The driver steers by a camera that a small servo pans 45° to each side. Design the piece between servo and camera; we need one.

Datum is the middle of the servo disc's top face, x forward, y left, z up. The disc is 17 across, with M2 threads at x -6 and 6 and a central screw that must stay within reach.

The camera body is 50 long and 31 square, and weighs 133 g with lens and plug. Its middle belongs at x -14, z 34, and it looks 22° downward, so that the driver sees the belt. The body has two M3 threads in its left side face, on its long axis, 4 mm behind its middle and 14 mm ahead of it. The lens and the plug at the rear must stay free, and the camera should come off without disturbing the servo.

The threads are in the camera's left side, so an L is enough: a floor on the disc and one wall beside the body. It is 1.52 mm 5052 sheet, cut by laser and folded once. The camera weighs 1.3 N, so a second wall would add only weight for the servo to swing.

The wall's inner face stands at y 15.5, half the body's width. The 22° tilt is in the holes and not in the fold: the two 3.2 mm holes lie at (-17.7, 35.5) and (-1.0, 28.8) in x and z, on a line that slopes forward. The fold stays a plain right angle.

The bracket is 33 long, from x -23 to 10, and 41 high, which leaves over 3 mm of metal round each camera screw. Both ends are open for lens and plug.

The floor has two 2.2 mm holes for the disc's screws and a 5 mm hole over the central one.

The part in CadQuery (millimetres):

```python
"""Camera bracket."""

import math

import cadquery as cq

SHEET = 1.52
CLEAR = {2: 2.2, 3: 3.2}
MICRO_DISC_HOLES = [(-6, 0), (6, 0)]
CAMERA_PITCH = 22
CAMERA_AT = (-14, 34)
CAMERA = (50, 31, 31)
CAMERA_HOLES = (-4, 14)


def camera_point(x):
    """A point along the pitched camera's middle, as (x, z) seen from the top of the pan servo's disc."""
    pitch = math.radians(CAMERA_PITCH)
    return (CAMERA_AT[0] + x * math.cos(pitch), CAMERA_AT[1] - x * math.sin(pitch))


side = CAMERA[1] / 2 + SHEET
top = CAMERA_AT[1] + 7

# The section of a sheet folded one way at an inside radius of its thickness
p = (
    cq.Workplane("YZ", origin=(-23, 0, 0))
    .moveTo(-8, 0)
    .lineTo(side - 2 * SHEET, 0)
    .tangentArcPoint((side, 2 * SHEET), relative=False)
    .lineTo(side, top)
    .lineTo(side - SHEET, top)
    .lineTo(side - SHEET, 2 * SHEET)
    .tangentArcPoint((side - 2 * SHEET, SHEET), relative=False)
    .lineTo(-8, SHEET)
    .close()
    .extrude(33)
)

p = p.copyWorkplane(cq.Workplane("XY")).circle(5 / 2).cutThruAll()
p = (
    p.copyWorkplane(cq.Workplane("XY"))
    .pushPoints(MICRO_DISC_HOLES)
    .circle(CLEAR[2] / 2)
    .cutThruAll()
)
p = (
    p.copyWorkplane(cq.Workplane("XZ"))
    .pushPoints([camera_point(x) for x in CAMERA_HOLES])
    .circle(CLEAR[3] / 2)
    .cutBlind(-(side + SHEET))
)

result = p
```
